Design the piece that joins a coaxial terminal's ceramic ring to a stainless flange, as part of the vacuum wall. Datum: its vacuum-side end, flush with the flange's floor.
- Flange: seat 16.3 mm across, 6 mm deep; then a 15.5 mm hole to 16.3 mm depth. Weld access from the vacuum side only.
- Alumina ring: 14.2 mm outside, front face at 13.5 mm depth; the first 3.5 mm of its outside is free for a brazed seal.
- A live shield, 9.65 mm across, runs down the axis at 1 kV; keep 1 mm clear. Its studs, 11 mm over the tips, pass through at assembly.
- Loads: 445 N along the axis; 2.8 Nm of bending at the ring's front face.
- -196 to 450 C. At 450 C the steel has grown about 0.5% more than the ceramic.
- 1,200 a year.

This piece has to match ceramic at one end and survive steel at the other. Kovar expands like alumina up to 450 C, so the steel's growth is taken at the weld. The piece is turned and left bare for welding.

The head is 16.25 mm across, bored to 15.2 mm, which leaves a rim of about 0.5 mm to weld. It yields a little at each bake, so a sample needs cycling. A 1 mm web joins head to tail. Its 12 mm hole passes the studs and clears the shield by 1.17 mm.

The tail is 15 mm across and stands 0.25 mm clear of the hole all round. Its end is bored to 14.3 mm for 3.5 mm, with a step that locates the ring. This skirt, 0.35 mm thick, shrinks onto the ceramic as the braze cools. Bending gives 2,800 Nmm / 57.7 mm³ = 49 MPa there.

The part in CadQuery (millimetres):

```python
"""Weld sleeve. Weld rim at z = 0. The thin tail stands free in the port and keeps the flange's growth off the ceramic."""

import cadquery as cq

SEAT_D = 16.3
METAL_PLAY = 0.05
WELL_D, WELL_DEPTH, WELL_CORNER, WELL_EDGE = 15.2, 5, 0.4, 0.15
WEB_HOLE, WEB_EDGE = 12, 0.25  # the floor stops over 1 short of the floating shield
WEB_T, TAIL_D, TAIL_BORE, SLEEVE_L = 1, 15, 13.4, 17
SKIRT_BORE = 14.3
SKIRT_L = 3.5
HEAD_D, HEAD_L = SEAT_D - METAL_PLAY, WELL_DEPTH + WEB_T


def rims(part, diameter):
    """The round edges of one diameter, lowest first."""
    circles = part.edges("%CIRCLE")
    return circles.filter(lambda edge: abs(2 * edge.radius() - diameter) < 0.001).sort(lambda edge: edge.Center().z)


sleeve = (
    cq.Workplane("XY")
    .circle(HEAD_D / 2)
    .extrude(-HEAD_L)
    .union(cq.Workplane("XY").circle(TAIL_D / 2).extrude(-SLEEVE_L))
    .faces(">Z")
    .workplane()
    .cboreHole(WEB_HOLE, WELL_D, WELL_DEPTH)
)
sleeve = rims(sleeve, WELL_D)[0].fillet(WELL_CORNER)
sleeve = rims(sleeve, WELL_D)[-1].add(rims(sleeve, HEAD_D)[-1]).fillet(WELL_EDGE)
sleeve = sleeve.faces("<Z").workplane().cboreHole(TAIL_BORE, SKIRT_BORE, SKIRT_L, SLEEVE_L - HEAD_L)
sleeve = rims(sleeve, TAIL_BORE)[-1].fillet(WELL_CORNER)
sleeve = rims(sleeve, WEB_HOLE).fillet(WEB_EDGE)

result = sleeve
```
